- Job: close the top of a sheet-metal corner column on a machine cabinet, where hands, sleeves and a 1.3 kg teach pendant rest.
- The column is 2 mm steel, 200 wide and 190 deep outside, with an outer radius of 6 on its two outer vertical corners. The cap is welded to its upper edge, and both are then coated.
- The work table beside it stands 16 above that edge. The cap must stay below the table's top.
- The side away from the column's outer face meets other panels and the table; the other three sides are exposed, wholly or in part. On the two front columns the table's top begins 20 behind the cap, over a ledge 2.5 below the cap's top, so fingers and cloths reach that side's upper edge too.
- Coolant drips on it and is wiped off.
- 160 a year.

Three exposed edges have to be kind to hands, and the fourth has to meet its neighbours squarely without cutting anyone. A plate of S235, 8 thick, allows both without folded and welded corners.

The outline follows the column exactly: 200 by 190, with radius 6 on the two outer corners and the other two square. The top edge is rounded 5 along the front and both sides. That leaves 3 mm of upright edge below the rounding, where the weld to the 2 mm skin can be dressed flush. The inner edge is broken by 0.5, and so are the ends of the rounding and the two square corners below them: left sharp, it could cut fingers on the front columns and would leave the coating thin. This is done once the blank's strip is off, before the cap is coated. At 8 thick the cap ends 8 below the table.

The blank is cut with an extra strip on the inner side. The strip holds the screws while the mill rounds the three edges in one pass, and is then parted off.

The model, in build123d:

```python
"""Column cap."""

import math
from build123d import *

SKIN_T = 2
SKIN_BEND = 4
COLUMN_WIDTH = 200
COLUMN_DEPTH = 190
COLUMN_CAP_T = 8
COLUMN_CAP_EDGE = 5
COLUMN_CAP_BREAK = 0.5  # on the inner side, once the blank's strip is off


def outline(*corners):
    """A face from corners (x, y), or (x, y, radius) where one is rounded."""
    points, edges, ends = [Vector(c[0], c[1]) for c in corners], [], []
    for k, (corner, p) in enumerate(zip(corners, points)):
        radius = corner[2] if len(corner) > 2 else 0
        a, b = (points[k - 1] - p).normalized(), (points[(k + 1) % len(points)] - p).normalized()
        half = math.radians(a.get_angle(b)) / 2
        ends.append((p + a * radius / math.tan(half), p + b * radius / math.tan(half)))
        if radius:
            edges.append(Edge.make_three_point_arc(ends[k][0], p + (a + b).normalized() * (radius / math.sin(half) - radius), ends[k][1]))
    edges += [Edge.make_line(ends[k - 1][1], ends[k][0]) for k in range(len(ends)) if (ends[k - 1][1] - ends[k][0]).length > 1e-6]
    face = Face(Wire(edges))
    return face if face.normal_at().Z > 0 else -face


def cap_outline(depth=COLUMN_DEPTH):
    half, corner = COLUMN_WIDTH / 2, SKIN_BEND + SKIN_T
    return outline((-half, 0, corner), (half, 0, corner), (half, depth), (-half, depth))


with BuildPart() as cap:
    extrude(cap_outline(), amount=COLUMN_CAP_T)
    fillet(cap.faces().sort_by(Axis.Z)[-1].edges().sort_by(Axis.Y)[:-1], COLUMN_CAP_EDGE)
    chamfer(cap.faces().sort_by(Axis.Y)[-1].edges().sort_by(Axis.Z)[1:], COLUMN_CAP_BREAK)  # all but the lower edge

result = cap.part
```
